A household robot rolls on swivelling casters, each with two plastic rollers beside a nylon fork. The axle joins them.

- The fork's boss is 17 mm wide. Its hole is 3.92 mm at the middle and widens evenly to 4.1 mm at both ends; the axle must stay fixed in it.
- One roller turns on each side: hub 10 mm long, bore 4.2 mm at its middle. Each needs 0.4 mm of play at both ends.
- The rollers must stay on when the robot is lifted, and come off for cleaning out hair.
- Load: both rollers together press with up to 230 N when they meet a door sill, half on each side.
- Slow rolling, damp floors now and then.
- 60,000 a year.

I make the axle as a headed pin: the head stops one roller and a bought clip the other. At 60,000 a year it is upset from C10C wire in one blow, the groove is rolled, and zinc keeps off rust from damp floors.

The length under the head is 17 + 2 x 10 + 4 x 0.4 = 38.6 mm. There the groove begins, 3.2 mm across and 0.65 mm wide, for a DIN 6799 clip; 1.85 mm of pin beyond it backs the clip. With the clip off, one roller slides off; the other needs the axle pressed out.

A 4 mm shank is 0.08 mm larger than the middle of the fork's hole and grips there, while the rollers run free on the same smooth diameter. Each roller's middle stands 5.4 mm from the fork, and the grip begins 4.7 mm inside it, so the worst bending is 115 N x 10.1 mm / 6.28 mm³ = 185 MPa, which this steel bears. The head is 7 mm across and 1.2 mm thick, wide enough to cover the bore, and the far end has a 0.4 mm chamfer to start it into the fork.

The model, in build123d:

```python
"""Caster axle. A smooth pin that is tight in the fork; a roller turns on each end, under its head and under a clip."""

from build123d import *

ROLLER_HUB = 10
ROLLER_PLAY = 0.4
FORK_W = 17
AXLE_D, AXLE_GRIP, AXLE_HEAD = 4, FORK_W + 2 * ROLLER_HUB + 4 * ROLLER_PLAY, (7, 1.2)
CUT = Mode.SUBTRACT


def oblong(x0, x1, y0, y1, r=0):
    """A rectangle between its sides, with corners of radius r."""
    if not r:
        return Face(Wire.make_polygon([(x0, y0), (x1, y0), (x1, y1), (x0, y1)]))
    centres = [Vector(x1 - r, y1 - r), Vector(x0 + r, y1 - r), Vector(x0 + r, y0 + r), Vector(x1 - r, y0 + r)]
    edges = []
    for k, centre in enumerate(centres):
        a, b, c = [centre + Vector(polar(r, 90 * k + t)) for t in (0, 45, 90)]
        edges.append(Edge.make_three_point_arc(a, b, c))
        if (step := centres[(k + 1) % 4] - centre).length > 1e-6:
            edges.append(Edge.make_line(c, c + step))
    return Face(Wire(edges))


AXLE_CLIP = (3.2, 7, 0.6)
AXLE_GROOVE, AXLE_END = (-AXLE_GRIP - AXLE_CLIP[2] - 0.05, -AXLE_GRIP), -AXLE_GRIP - 2.5
AXLE_PROFILE = [(0, AXLE_END), (AXLE_D / 2 - 0.4, AXLE_END), (AXLE_D / 2, AXLE_END + 0.4), (AXLE_D / 2, 0), (AXLE_HEAD[0] / 2, 0), (AXLE_HEAD[0] / 2, AXLE_HEAD[1]), (0, AXLE_HEAD[1])]

with BuildPart() as axle:
    with BuildSketch(Plane.XZ):
        Polygon(*AXLE_PROFILE, align=None)
        add(oblong(AXLE_CLIP[0] / 2, AXLE_D, *AXLE_GROOVE), mode=CUT)
    revolve(axis=Axis.Z)

result = axle.part
```
